A flexible wall is needed between compressed air and diesel, oil or detergent at up to 50 °C, both at up to 8.3 bar. At full speed the two sides differ by up to about 6.4 bar, as the rod that joins the pump's two diaphragms then pulls up to 7 kN on an effective area of about 11,000 mm². Its rim is clamped between a pump body and a cap by eight M8 bolts on a 176 mm circle, inside a 198 mm outline, and has to seal both. The body has a round groove of 1.5 mm radius at radius 80; the cap's flat face begins at radius 77. The centre is clamped between steel plates that are flat to radius 37 and then curl away, held 2 mm apart by a shim 24 mm across. The centre travels 17 mm each way, about 175 times a minute. Pumps use two apiece, or 6,000 a year.

Nitrile stands the fuels, but alone it would balloon when the air side vents slowly, so it is compression moulded round a 0.3 mm nylon ply.

One round fold between radii 45 and 73, bulging toward the liquid, gives the travel. From the plates' flat to the cap's face there is about 44 mm of rubber; straight across at full travel is √(40² + 17²) = 43.5 mm, so the cloth need not stretch.

The sheet is 2.2 mm thick and the shim squeezes it to 2 mm. A 0.5 mm bead at radius 23 seals the centre. Inside radius 20 the rubber is relieved, to give the squeezed material somewhere to go; a thin lip there centres the piece on the shim. At the rim a bead drops into the body's groove and keeps the rubber from creeping inward.

The part in OpenSCAD (millimetres):

```openscad
// Diaphragm.

$fn = 96;

DIAPHRAGM_T = 2.2;
RIM_R = 99;
BOLT_R = 88;
BOLTS = 8;
M8_CLEAR = 9;
WASHER_D = 24;
FOLD_R = [45, 73];
FOLD_H = 7.5;
FOLD_FILLET = 4;
CENTRE_RELIEF_R = 20;  // room for the squeezed rubber; a thin lip under it centres the diaphragm on the shim
BEAD_AT = 23;
BEAD_R = 1;
BEAD_H = 0.5;
RIM_BEAD_AT = 80;
RIM_BEAD_R = 1.4;
PLY_T = 0.3;
PLY_R = [CENTRE_RELIEF_R, 96];
eps = 0.01;

// The fold's crown is an arc through its two feet and its top; a fillet eases each foot.
fold_mid = (FOLD_R[0] + FOLD_R[1]) / 2;
half_span = (FOLD_R[1] - FOLD_R[0]) / 2;
crown_r = (half_span * half_span + FOLD_H * FOLD_H) / (2 * FOLD_H);
crown_z = FOLD_H - crown_r;
fold_angle = acos((FOLD_FILLET - crown_z) / (crown_r + FOLD_FILLET));
fillet_dx = (crown_r + FOLD_FILLET) * sin(fold_angle);

function arc(centre, r, from, to, steps) =
    [for (i = [0 : steps])
        let (a = from + (to - from) * i / steps)
        centre + r * [cos(a), sin(a)]];

// One skin of a layer, at a distance d above its middle line.
function skin(bore, rim, d) = concat(
    [[bore, d]],
    arc([fold_mid - fillet_dx, FOLD_FILLET], FOLD_FILLET - d, -90, -90 + fold_angle, 8),
    arc([fold_mid, crown_z], crown_r + d, 90 + fold_angle, 90 - fold_angle, 24),
    arc([fold_mid + fillet_dx, FOLD_FILLET], FOLD_FILLET - d, -90 - fold_angle, -90, 8),
    [[rim, d]]
);

function reversed(points) = [for (i = [len(points) - 1 : -1 : 0]) points[i]];

// A layer of the diaphragm between two radii; its fold bulges toward the liquid, +z.
module folded_profile(bore, rim, thick) {
    polygon(concat(skin(bore, rim, thick / 2), reversed(skin(bore, rim, -thick / 2))));
}

// The cloth that keeps the fold from ballooning under the exhaust's back pressure.
module ply_profile() {
    folded_profile(PLY_R[0] - eps, PLY_R[1], PLY_T);
}

// The plates grip its cloth and squeeze the bead that seals the centre; the rim's bead keys into the body.
module diaphragm_outside_profile() {
    difference() {
        folded_profile(WASHER_D / 2, RIM_R - 0.5, DIAPHRAGM_T);
        translate([0, -PLY_T / 2])
            square([CENTRE_RELIEF_R, DIAPHRAGM_T]);
    }
    translate([BEAD_AT, DIAPHRAGM_T / 2 + BEAD_H - BEAD_R])
        circle(BEAD_R, $fn = 48);
    translate([RIM_BEAD_AT, -DIAPHRAGM_T / 2])
        circle(RIM_BEAD_R, $fn = 48);
}

module rim_bolt_holes() {
    for (k = [0 : BOLTS - 1])
        rotate([0, 0, (k + 0.5) * 360 / BOLTS])
            translate([BOLT_R, 0, 0])
                cylinder(r = M8_CLEAR / 2, h = 2 * DIAPHRAGM_T, center = true);
}

module diaphragm() {
    difference() {
        rotate_extrude($fn = 180)
            difference() {
                diaphragm_outside_profile();
                ply_profile();
            }
        rim_bolt_holes();
    }
}

diaphragm();
```
